- Carries four swinging knives under a mower deck at 2,880 rpm.
- Datum: centre of its upper face, which lies against an 84 mm hub flange. The hub has a 40 mm spigot, 4 mm deep, and four M8 threads on a 66 mm circle.
- Knife pivots: four, equally spaced at 200 mm radius. Each is a hardened bush whose 15.85 mm spigot enters 3.5 mm from below, with a 0.5 mm fillet at its root and a 0.3 mm chamfer at its tip. An M10 screw and a flange nut on top, 22 mm across, clamp it.
- Each knife pulls outwards with 3.1 kN. Its bush, screw and nut, about 72 g at 200 mm radius, add 1.3 kN.
- Stones, wet grass and sand strike it. It must run smoothly enough for a light sheet-steel deck.
- 300 a year.

Thickness follows from the bush: its spigot is 3.5 mm deep, and a 4 mm plate lets the nut clamp before the spigot touches it. Between fillet and chamfer the pull of knife, bush, screw and nut, 4.4 kN, bears on 15.85 × 2.7 mm, or 103 MPa, which suits S355.

A 444 mm diameter leaves about 14 mm of plate outside each pivot hole, and tearing out there would take two such sections at only 39 MPa. Four 90 mm holes lie between the knives, off the straight lines from pivots to hub, and save 0.8 kg of spinning mass.

The blank is laser-cut flat. The pivot holes are drilled to 16 mm in a jig, since their places set the balance, and countersunk below to clear the bush's fillet. It is powder coated, with bore, pivot holes and bolted faces masked; a coat in the pivot holes would use up the 0.15 mm of play round the bush's spigot. The 40.2 mm bore centres the disc on the hub only to 0.1 mm, and G16 allows 0.05 mm at 2,880 rpm. So disc and hub are then balanced together to G16 by dressing the rim, and stay bolted together; once parted, they are balanced again.

The model, in FreeCAD:

```python
"""Cutter disc, drawn upward from the centre of its lower face, 4 mm below the brief's datum. Balanced on its hub to G16 by dressing the rim, and fitted with knives matched to 1 g; the dressing isn't drawn"""

import math
import FreeCAD as App
import Part
from FreeCAD import Vector

CLEAR = {3: 3.4, 4: 4.5, 5: 5.5, 6: 6.6, 8: 9, 10: 11}  # ISO 273 medium clearance holes
LEAD_IN = 0.5
HUB_SPIGOT_D = 40
HUB_PCD = 66
KNIVES = 4
KNIFE_R = 200
KNIFE_SEAT = 16  # drilled in the disc for the spigot
DISC_D, DISC_T, DISC_HOLE_D, DISC_HOLE_R = 444, 4, 90, 130


def sind(angle):
    return math.sin(math.radians(angle))


def cosd(angle):
    return math.cos(math.radians(angle))


def ring_of(pcd, count=4, start=45):
    return [(pcd / 2 * cosd(start + 360 * k / count), pcd / 2 * sind(start + 360 * k / count)) for k in range(count)]


def holes(d, places):
    """Round holes."""
    return [Part.makeCylinder(d / 2, DISC_T, Vector(x, y, 0)) for x, y in places]


disc = Part.makeCylinder(DISC_D / 2, DISC_T)
disc = disc.cut(
    holes(HUB_SPIGOT_D + 0.2, [(0, 0)])
    + holes(CLEAR[8], ring_of(HUB_PCD))
    + holes(DISC_HOLE_D, ring_of(2 * DISC_HOLE_R, KNIVES))
)

knife_places = ring_of(2 * KNIFE_R, KNIVES, 0)
disc = disc.cut(holes(KNIFE_SEAT, knife_places))
disc = disc.cut([
    Part.makeCone(KNIFE_SEAT / 2 + LEAD_IN, KNIFE_SEAT / 2, LEAD_IN, Vector(x, y, 0))
    for x, y in knife_places
])

result = disc
Part.show(result)
```
